- Floor and roof of a control cabinet, both from one drawing.
- Cabinet walls: two folded sides, 540 mm apart outside, welded on along the 510 mm edges and 28 mm round each corner. Screwed panels close front and back, flush with the rim.
- Floor: stands on four levelling feet with M16 studs and lock nuts. The whole console weighs about 130 kg; on an uneven floor two feet may carry it all.
- Roof: a desk housing, 450 × 480 mm, is welded on centrally.
- Cables pass floor and roof in three groups, 60 mm behind the middle and 120 mm apart, through bought rubber entries for 70 mm holes.
- Indoors, outside the spray booth.
- 80 a year.

One plate serves as floor and roof, so it carries the holes for both. On the roof the four foot holes would be open, unless the desk covers them. I put them at ±205 and ±220 mm from the middle, inside the desk's ±225 and ±240.

The plate is mild steel, 6 mm thick, so the M16 feet screw straight into it with three turns of thread, and their lock nuts tighten them. If two feet carry the 130 kg, each has about 650 N, 50 mm in from the walls. Spread over some 100 mm of plate, that gives about 54 MPa.

Three 70 mm holes pass the cables. They lie in the same places above and below, since one drawing serves both. The servo unit hangs between them, so leads to the desk pass in front of it.

The outline is 510 × 540 with 4 mm corners. Laser cutting makes it flat; only the four M16 threads follow.

CAD program (CadQuery, mm):

```python
"""Cabinet deck."""

import cadquery as cq


def grid(xs, ys):
    return [(x, y) for x in xs for y in ys]


def both(v):
    return -v, v


CABINET_X = 255
CABINET_Y = 270
DECK_T = 6
CABINET_FEET, WAY_X, WAYS = grid(both(205), both(220)), 60, {"Arm entry": -120, "Field entry": 0, "Mains entry": 120}
CABLE_WAYS = grid([WAY_X], WAYS.values())
WAY_D = 70

result = (
    cq.Workplane("XY")
    .rect(2 * CABINET_X, 2 * CABINET_Y)
    .extrude(DECK_T)
    .edges("|Z")
    .fillet(4)
    .cut(cq.Workplane("XY").pushPoints(CABINET_FEET).circle(16 / 2).extrude(DECK_T))
    .cut(cq.Workplane("XY").pushPoints(CABLE_WAYS).circle(WAY_D / 2).extrude(DECK_T))
)
```
